- Job: one of four soft links that hang a small camera below a quadcopter and keep the rotors' shake out of the picture.
- The four carry 45 g together, in tension.
- The rotors shake at 67 Hz in hover. At most half of that may pass, so the camera should bounce at about 35 Hz.
- Datum: the damper's middle. Two plates, each 1.6 mm thick, have their facing sides 4 mm above and below it, with a 9 mm hole in each.
- Above the upper plate, 3.4 mm is free, and a side wall stands 6.1 mm from the damper's axis. Below the lower plate, only 1.7 mm is free when the camera is tilted fully down. Beside one of the four, the lug of the camera's cradle then comes within 5.5 mm of the damper's axis, 0.7 mm below the plate. Neighbouring dampers stand 16 and 30 mm away.
- It is fitted by hand and must not pull out when the camera is knocked; separate stops limit the travel to 1 mm.
- Outdoors, 0 to 40 °C.
- 800,000 a year.

A bounce at 35 Hz with 45 g needs 0.045 x (2π x 35)² = 2,200 N/m in all, or 0.55 N/mm for each damper. A solid plug between plates 8 mm apart would be far stiffer, so the damper is a thin hollow ball: 11.7 mm across with a 0.6 mm wall, in silicone of 30 Shore A. The stiffness is to be tested. The camera's weight stretches it by only 0.2 mm.

Each end has a 9 mm neck for the plate's hole, a collar on the inner side and an 11.6 mm bead on the outer side. The bead overlaps the hole by 1.3 mm all round and is pushed through by hand. As drawn it doesn't clear the cradle's lug: 0.7 mm below the plate it still reaches 5.8 mm from the axis, so at full tilt the lug presses 0.3 mm into it. The bead's outer edge must be bevelled 1.2 mm wide and 1 mm high, instead of 0.7 and 0.5 mm. It then reaches 5.2 mm there and overlaps the hole as before.

The part is pressed in a split mould round a pin with a 10.5 mm ball. A 7 mm bore runs through both ends, so the silicone stretches by half to come off the ball.

The part in CadQuery (millimetres):

```python
"""Damper. A thin, hollow ball with a collar, a neck and a bead at each end."""

import cadquery as cq

MOUNT_T = 1.6
DAMPER_H, DAMPER_D, DAMPER_WALL, DAMPER_BORE = 8, 11.7, 0.6, 7  # in 30 Shore A, 0.55 N/mm each: the camera bounces at 35 Hz, half the rotors' rate
DAMPER_NECK, DAMPER_BEAD, DAMPER_BEAD_H, DAMPER_COLLAR = 9, 11.6, 1.2, 0.9
DAMPER_END = DAMPER_H / 2 + MOUNT_T + DAMPER_BEAD_H


def damper_room():
    """The damper's hollow: a ball between two bores."""
    bore, ball, waist = DAMPER_BORE / 2, DAMPER_D / 2 - DAMPER_WALL, DAMPER_H / 2 - DAMPER_COLLAR - 0.3
    return (
        cq.Workplane("XZ")
        .polyline([(bore, waist), (bore, DAMPER_END), (0, DAMPER_END), (0, -DAMPER_END), (bore, -DAMPER_END), (bore, -waist)])
        .threePointArc((ball, 0), (bore, waist))
        .close()
        .revolve(360, (0, 0, 0), (0, 1, 0))
    )


half, neck, bead, waist = DAMPER_H / 2, DAMPER_NECK / 2, DAMPER_BEAD / 2, DAMPER_BORE / 2 + DAMPER_WALL
end = [(waist, half - DAMPER_COLLAR), (neck + 0.9, half - DAMPER_COLLAR + 0.3), (neck + 0.9, half), (neck, half), (neck, half + MOUNT_T),
       (bead, half + MOUNT_T), (bead, DAMPER_END - 0.5), (bead - 0.7, DAMPER_END), (0, DAMPER_END)]
damper = (
    cq.Workplane("XZ")
    .polyline(end + [(r, -z) for r, z in reversed(end)])
    .threePointArc((DAMPER_D / 2, 0), end[0])
    .close()
    .revolve(360, (0, 0, 0), (0, 1, 0))
    .cut(damper_room())
)

result = damper
```
